The cover closes the rear of a towing robot and keeps dust and spray off its electrics. 60 a year, with no money for a steel mould.

Datum: floor under the middle; x across, y aft, z up.
- Side panels end at y 218.5. Outline there: x ±290 from z 55 to 364, then leaning in to x ±282 at z 410.
- Fixing brackets: rear faces at y 208, 9 mm holes at x ±271, z 145 and 330.
- Operator devices: x ±144, z 326 to 358, on a panel whose face is at y 331; hands must reach them.
- Hitch flange: x ±68, z 205 to 305, rear face y 338.
- A 22 mm socket at x 130, z 210, facing aft.
- Two emergency stops, 22 mm mount, facing aft near the upper corners.
- Deck plate: x ±182, z 405 to 411, reaching y 259; a lid hides this area.
- Castors sweep a 98 radius about x ±168, y 280, below z 140.
- Room aft to y 450.

Sixty a year cannot pay for an injection mould, so this is 5 mm ABS sheet drawn over a raised tool and routed. The wall comes out at about 2.6 mm.

The tool pulls along y, so every face tapers that way: 1.5 degrees on the sides, 6 in the recess, 15 on the button pads. The back is bowed, reaching y 405 in the middle, which stiffens the thin sheet and clears the castors. Its rear edges are rounded to 16 mm.

A recess 340 x 192 mm brings the floor in to y 338, level with the hitch flange, and puts the devices within reach. Two openings are routed there: 312 x 54 for the devices and 146 x 108 for the flange. The bowed face leans, so each emergency stop gets a pad with a flat, upright top at y 362.

The sheet starts at y 221.5, for a 3 mm seam. A notch with 3 mm of air lets the deck plate in under the lid.

The sheet alone stops 13.5 mm short of the fixing brackets and has nothing for their screws to hold. So four ABS lugs, 46 mm long and 24 high, are glued inside its side walls after routing, with their front ends at y 208 and an M5 insert melted into each at x ±271, z 145 and 330. They narrow toward the rear, because plain blocks would reach 0.5 mm into the castors' sweep. The M5 screws need 15 mm washers over the brackets' 9 mm holes, which leave 2 mm each way to line the cover up.

The model, in CadQuery:

```python
"""Rear cover, drawn half a turn about z from the brief's datum: here its back faces -y, so FORE points out of it, and x changes sign."""

from math import atan2, cos, hypot, radians, sqrt, tan
import cadquery as cq

SIDES = (1, -1)
FORE = (0, -1, 0)
AFT = (0, 1, 0)
HALF_W, SKIRT_Z, CREASE_Z, SHOULDER_Z = 290, 55, 364, 410
SHOULDER_X, SHOULDER_R, EDGE_R = 282, 20, 16
SEAM_Y, SEAM = 220, 3
COVER_Y, DRAFT = SEAM_Y + SEAM / 2, 1.5
COVER_T = 2.6  # as drawn from 5 mm sheet
BRACKET_Y, LUG_X, LUG_ZS, LUG_L, LUG_H = 208, 271, (145, 330), 46, 24  # the lugs meet the fixing brackets' rear faces
TAIL = dict(tip=405, corner=368, knee_z=40, tip_lean=38, corner_lean=62, power=2.2)
BAY_Y, BAY_Z, BAY_W, BAY_H = 338, 284, 340, 192  # recess for the controls and the hitch
BUTTON_X, BUTTON_Y, BUTTON_Z, BUTTON_PAD = 218, 362, 345, 56  # an emergency stop stands on a pad at each upper rear corner
DISH_W, DISH_L, DISH_Y, DISH_R, DISH_SLOPE = 424, 514, 32, 120, 30
DISH_FLOOR = (DISH_W - 2 * DISH_SLOPE, DISH_L - 2 * DISH_SLOPE, DISH_R - DISH_SLOPE)
APRON_NOTCH = (DISH_FLOOR[0] + 2 * SEAM, DISH_FLOOR[1] + 2 * SEAM, DISH_FLOOR[2] + SEAM)  # for the deck plate, under the lid
BAND = atan2(HALF_W - SHOULDER_X, SHOULDER_Z - CREASE_Z)  # lean of the band under the shoulder
DECK_Z = SHOULDER_Z + 1
DECK_T = 6
TOW_Z = 255
HITCH_FLANGE = (136, 100, 10)
CONTROL_Z = 342
CONTROL_HOLE = 22.3
HITCH_SOCKET = (130, 210)  # in the floor of the rear cover's recess
BAY_OPENINGS = [(CONTROL_Z, 312, 54), (TOW_Z, HITCH_FLANGE[0] + 10, HITCH_FLANGE[1] + 8)]  # height of the middle, width, height


def bowed_end(shape, wall):
    """All that lies behind an end cover's bowed face, which leans back above its knee."""
    rise = SHOULDER_Z - shape["knee_z"]
    sections = []
    for z in range(0, 421, 35):
        f = max(z - shape["knee_z"], 0) / rise
        lean, slope = f ** shape["power"], shape["power"] * f ** (shape["power"] - 1) / rise
        tip, corner = shape["tip"] - shape["tip_lean"] * lean, shape["corner"] - shape["corner_lean"] * lean
        sweep_back = tan(2 * atan2(tip - corner, SHOULDER_X))
        tip -= wall * hypot(1, shape["tip_lean"] * slope)
        corner -= wall * hypot(1, shape["corner_lean"] * slope, sweep_back)
        bow_r, wide = (SHOULDER_X ** 2 + (tip - corner) ** 2) / (2 * (tip - corner)), HALF_W + 15
        edge = tip - bow_r + sqrt(bow_r ** 2 - wide ** 2)
        sections.append(
            cq.Workplane("XY", origin=(0, 0, z))
            .moveTo(-wide, -edge)
            .threePointArc((0, -tip), (wide, -edge))
            .lineTo(wide, -150)
            .lineTo(-wide, -150)
            .close()
            .val()
        )
    return cq.Workplane(obj=cq.Solid.makeLoft(sections))


def cover_body(shape, wall, past):
    """An end cover as a solid, its skin moved in by wall; it runs past the seam and below the skirt."""
    sections = []
    for y in (COVER_Y - past, 440):
        inset = wall + (y - COVER_Y) * tan(radians(DRAFT))
        half = [
            (HALF_W - inset, 20),
            (HALF_W - inset, CREASE_Z - inset * tan(BAND / 2)),
            (SHOULDER_X - inset * (1 / cos(BAND) - tan(BAND)), SHOULDER_Z - inset),
        ]
        outline = half + [(-x, z) for x, z in reversed(half)]
        section = cq.Wire.makePolygon([cq.Vector(x, -y, z) for x, z in outline], close=True)
        section = section.fillet2D(60 - inset, cq.Workplane(obj=section).vertices(">>Z[1]").vals())
        section = section.fillet2D(SHOULDER_R - wall, cq.Workplane(obj=section).vertices(">Z").vals())
        sections.append(section)
    return (
        cq.Workplane(obj=cq.Solid.makeLoft(sections))
        .intersect(bowed_end(shape, wall))
        .faces("<Y")
        .edges("not <Z")
        .fillet(EDGE_R - wall)
    )


def recess(origin, w, h, r, draft, depth, wall):
    """A drafted pocket standing on a floor that faces -y at origin, grown by wall."""
    sections = []
    for rise in (-wall, depth):
        grow = wall / cos(radians(draft)) + rise * tan(radians(draft))
        section = cq.Sketch().rect(w + 2 * grow, h + 2 * grow).vertices().fillet(r + grow).reset()
        sections.append(section.moved(cq.Location(cq.Vector(0, 0, rise))))
    return (
        cq.Workplane("XZ", origin=origin)
        .placeSketch(*sections)
        .loft()
        .faces(">Y")
        .edges()
        .fillet(3 + wall)
    )


def button_pad(side, wall):
    """The drafted pad under an emergency stop, its skin moved in by wall."""
    lean, depth = radians(15), 44
    top = BUTTON_PAD - 2 * wall * tan((radians(90) - lean) / 2)
    cone = cq.Solid.makeCone(
        top / 2,
        top / 2 + (depth - wall) * tan(lean),
        depth - wall,
        cq.Vector(side * BUTTON_X, wall - BUTTON_Y, BUTTON_Z),
        cq.Vector(*AFT),
    )
    return cq.Workplane(obj=cone).faces("<Y").edges().fillet(6 - wall)


def tail_body(wall, past):
    pocket = recess((0, -BAY_Y, BAY_Z), BAY_W, BAY_H, 20, 6, 90, wall)
    tail = cover_body(TAIL, wall, past).cut(pocket)
    back = max((f for f in tail.faces().vals() if f.innerWires()), key=lambda f: f.Area())
    tail = tail.newObject(back.innerWires()[0].Edges()).fillet(6 - wall)
    for side in SIDES:
        tail = tail.union(button_pad(side, wall))
    return tail


def cover_lug(side, z):
    """A lug glued to the side wall, with the hole for its insert; it narrows to clear the castor."""
    tip = BRACKET_Y + LUG_L
    front, rear = [HALF_W - COVER_T + 0.1 - (y - COVER_Y) * tan(radians(DRAFT)) for y in (BRACKET_Y, tip)]  # drawn 0.1 into the wall, to join it
    half = [(LUG_X - 9, BRACKET_Y), (front, BRACKET_Y), (rear, tip), (rear - 4, tip), (LUG_X - 9, BRACKET_Y + 16)]
    lug = (
        cq.Workplane("XY", origin=(0, 0, z))
        .polyline([(side * x, -y) for x, y in half])
        .close()
        .extrude(LUG_H / 2, both=True)
    )
    bore = cq.Workplane("XZ", origin=(side * LUG_X, -BRACKET_Y, z)).circle(6 / 2).extrude(12)  # for an M5 insert, 8 long
    return lug.cut(bore)


outside, inside = tail_body(0, 10), tail_body(COVER_T, 12)
lugs = [cover_lug(side, z) for side in SIDES for z in LUG_ZS]

# what lies behind the seam and above the skirt
room = cq.Workplane("XY", origin=(0, -COVER_Y - 300, SKIRT_Z)).box(700, 300, 400, centered=(True, False, False))
cover = outside.intersect(room).cut(inside)

for z, w, h in BAY_OPENINGS:  # openings for the controls and the hitch
    opening = cq.Workplane("XZ", origin=(0, -BAY_Y, z)).rect(w, h).extrude(6, both=True).edges("|Y").fillet(10)
    cover = cover.cut(opening)

hole_points = [(side * BUTTON_X, -BUTTON_Y, BUTTON_Z) for side in SIDES] + [(-HITCH_SOCKET[0], -BAY_Y, HITCH_SOCKET[1])]
for point in hole_points:
    plane = cq.Plane(origin=point, xDir=(1, 0, 0), normal=FORE)
    cover = cover.cut(cq.Workplane(plane).circle(CONTROL_HOLE / 2).extrude(-2 * COVER_T))

notch = (  # room for the deck plate
    cq.Workplane("XY", origin=(0, -DISH_Y, DECK_Z))
    .rect(APRON_NOTCH[0], APRON_NOTCH[1])
    .extrude(-DECK_T)
    .edges("|Z")
    .fillet(APRON_NOTCH[2])
)
cover = cover.cut(notch)

for lug in lugs:  # glued in after routing
    cover = cover.union(lug)

result = cover
```
